A spring-loaded pin sets the bevel of a mitre saw by dropping into slots in a rotating rim. Datum is the rim's face; distances run outward along the pin.

The slots are 4.6 mm wide at the face and 3.5 mm deep, with sides at 15°. The housing has a 7.5 mm bore to 14.7 mm, then a 5.1 mm hole to its end at 21.2 mm. That end has a cross slot 3.2 mm wide and 4.5 mm deep. A spring, 7.2 mm outside and 6.0 mm inside, needs 12 mm of length against the bore's end and gives about 7.5 N.

The user pulls the pin 5 mm to a firm stop. A quarter turn must then park it clear of the rim, on a 2 x 10 mm spring pin. An M5 jam nut, 2.5 mm thick, sits from 26.2 mm, with a knob beyond it whose thread is 8 mm long.

Settings must repeat without shake. 40,000 a year.

To seat without shake, the tip is a cone with the slot's own 15° sides. It measures 4.6 mm across at the rim's face and enters 2.8 mm, so it bears on its flanks before it can touch the floor.

All the steps lie along one axis, which suits cold heading in 23MnB4 bolt steel, with a rolled thread and zinc plating.

A 7.42 mm collar guides the pin in the bore and carries the spring, 2.7 mm from the face. Behind it a 5.8 mm section centres the spring and ends at 9.7 mm; its shoulder meets the bore's end after 5 mm of pull.

The 5 mm stem has a 2 mm cross hole at 18.5 mm. With the spring pin resting on the housing's end, the plunger stays 3.7 mm out and its tip clears the rim by 0.9 mm. The last 11 mm are threaded M5, enough for the nut and 7 mm of knob.

The model, in CadQuery:

```python
"""Plunger. Z runs outward along the pin; the rim's face is at z = 10.3 (LIP_Z), not at z = 0."""

import math
import cadquery as cq

DRAFT = 1.5
HOLDER_RIM_T = 10
INDEX_SLOT = (4.6, 9)
INDEX_TAPER = 15
PLAY = 0.3
LIP_Z = HOLDER_RIM_T + PLAY
PLUNGER_BORE_END = 25
PULL = 5
TIP_L, COLLAR_Z, COLLAR_D, COLLAR_T, GUIDE_D = 2.8, 11, 7.42, 2, 5.8
STEM_D = 5
STEM_END = 46
STEM_THREAD = 11
CROSS_PIN_D = 2
CROSS_PIN_Z = 28.8


def lean(height, angle=DRAFT):
    return height * math.tan(math.radians(angle))


def plunger_profile(thread_d=STEM_D):
    """Radius and height, from the tip to the threaded end."""
    tip, collar, shoulder, thread = LIP_Z - TIP_L, COLLAR_Z + COLLAR_T, PLUNGER_BORE_END - PULL, STEM_END - STEM_THREAD
    small, large = (INDEX_SLOT[0] / 2 + lean(z - LIP_Z, INDEX_TAPER) for z in (tip + 0.3, COLLAR_Z))
    return [(0, tip), (small - 0.3, tip), (small, tip + 0.3), (large, COLLAR_Z), (COLLAR_D / 2, COLLAR_Z),
            (COLLAR_D / 2, collar), (GUIDE_D / 2, collar), (GUIDE_D / 2, shoulder), (STEM_D / 2, shoulder), (STEM_D / 2, thread - 0.5),
            (thread_d / 2, thread), (thread_d / 2, STEM_END - 0.4), (STEM_D / 2 - 0.5, STEM_END), (0, STEM_END)]


cross_pin = (
    cq.Workplane("XZ", origin=(0, 0, CROSS_PIN_Z))
    .circle(CROSS_PIN_D / 2)
    .extrude(STEM_D, both=True)
)

plunger = (
    cq.Workplane("XZ")
    .polyline(plunger_profile())
    .close()
    .revolve(360, (0, 0, 0), (0, 1, 0))
    .cut(cross_pin)
)

result = plunger
```
